Both ends of an open GT2 belt have to be held on a moving carriage, and must come free again when the belt is renewed.

- The belt's back lies on a flat steel face 32 mm wide; its teeth point away from the face. This part presses on the teeth.
- Two M3 threads in that face, 22 mm apart. All heights are from their line.
- Belt: 6 mm wide, 2 mm pitch, back 0.6 mm thick. Its upper edge is 3 mm below the screws, its lower edge 9 mm below.
- The steel face reaches from 10 mm below the screws to about 4 mm above.
- A housing wall stands 6.7 mm from the face, from 2.5 mm above the screws upward.
- Pull 60 N at most. 150 a year.

Friction alone would let a glass-cord belt creep, so the clamp grips its teeth. Fifteen grooves at 2 mm pitch give each belt end about seven teeth, or under 9 N a tooth at 60 N.

The piece is a 32 × 14 × 3 mm plate, milled from 6061. A step 0.6 mm deep takes the belt's back, so the upper part bears directly on the steel face and the screws cannot crush the belt. The grooves are 1.2 mm wide and 0.75 mm deeper than the step. They run out at the lower edge, so a small cutter can enter from the side. That leaves 1.65 mm of metal behind them.

The screws pass through 3.4 mm holes above the belt, which stays whole. With button heads of 1.65 mm the stack is 4.65 mm high, inside the 6.7 mm to the wall.

The model, in build123d:

```python
"""Belt clamp."""

from functools import cache
from build123d import *

SHEET = 1.5
BEAM_Z = 79
BELT_PITCH = 2
BELT_W = 6
BELT_T = 0.6
BELT_Z = 85.5
CARRIAGE_T = 5
CLAMP_W = 32
CLAMP_T = 3
CLAMP_X = 11
CLAMP_Z = 91.5
BLOCK_Z = BEAM_Z + 13
DOWN = (0, 0, -1)
ON_FLOOR = (Align.CENTER, Align.CENTER, Align.MIN)
CLEAR = {2: 2.4, 2.5: 2.9, 3: 3.4, 4: 4.5, 5: 5.5, 6: 6.4}


def rods(places, way, d, length, mode=Mode.ADD):
    with Locations(*[Plane(p, z_dir=way) for p in places]):
        Cylinder(d / 2, length, align=ON_FLOOR, mode=mode)


def holes(places, way, d, depth):
    rods(places, way, d, depth, Mode.SUBTRACT)


def brick(xs, ys, zs, mode=Mode.ADD):
    with Locations((sum(xs) / 2, sum(ys) / 2, sum(zs) / 2)):
        Box(abs(xs[1] - xs[0]), abs(ys[1] - ys[0]), abs(zs[1] - zs[0]), mode=mode)


CLAMP_BOTTOM, CLAMP_TOP = BELT_Z - BELT_W / 2 - 1, BLOCK_Z + CARRIAGE_T - SHEET
CLAMP_GROOVE_W, CLAMP_GROOVE_H, CLAMP_STEP = 1.2, 0.75, BELT_Z + BELT_W / 2 + 0.2
CLAMP_GROOVE_L = CLAMP_STEP - CLAMP_BOTTOM - 0.1
CLAMP_GROOVES = [BELT_PITCH * k for k in range(-7, 8)]


@cache
def make_belt_clamp():
    """Its grooves take the teeth at both ends of the belt. The origin is on the side that meets the steel face, between the screws; y runs upward."""
    low, step = CLAMP_BOTTOM - CLAMP_Z, CLAMP_STEP - CLAMP_Z
    with BuildPart() as clamp:
        with BuildSketch(), Locations((0, (CLAMP_TOP + CLAMP_BOTTOM) / 2 - CLAMP_Z)):
            RectangleRounded(CLAMP_W, CLAMP_TOP - CLAMP_BOTTOM, 1)
        extrude(amount=-CLAMP_T)
        brick((-CLAMP_W, CLAMP_W), (low, step), (-BELT_T, 0), Mode.SUBTRACT)
        with BuildSketch(Plane.XY.offset(-BELT_T)), Locations(*[(x, low) for x in CLAMP_GROOVES]):
            SlotOverall(2 * CLAMP_GROOVE_L, CLAMP_GROOVE_W, rotation=90)
        extrude(amount=-CLAMP_GROOVE_H, mode=Mode.SUBTRACT)
        holes([(s * CLAMP_X, 0, 0) for s in (-1, 1)], DOWN, CLEAR[3], CLAMP_T)
    return clamp.part


result = make_belt_clamp()
```
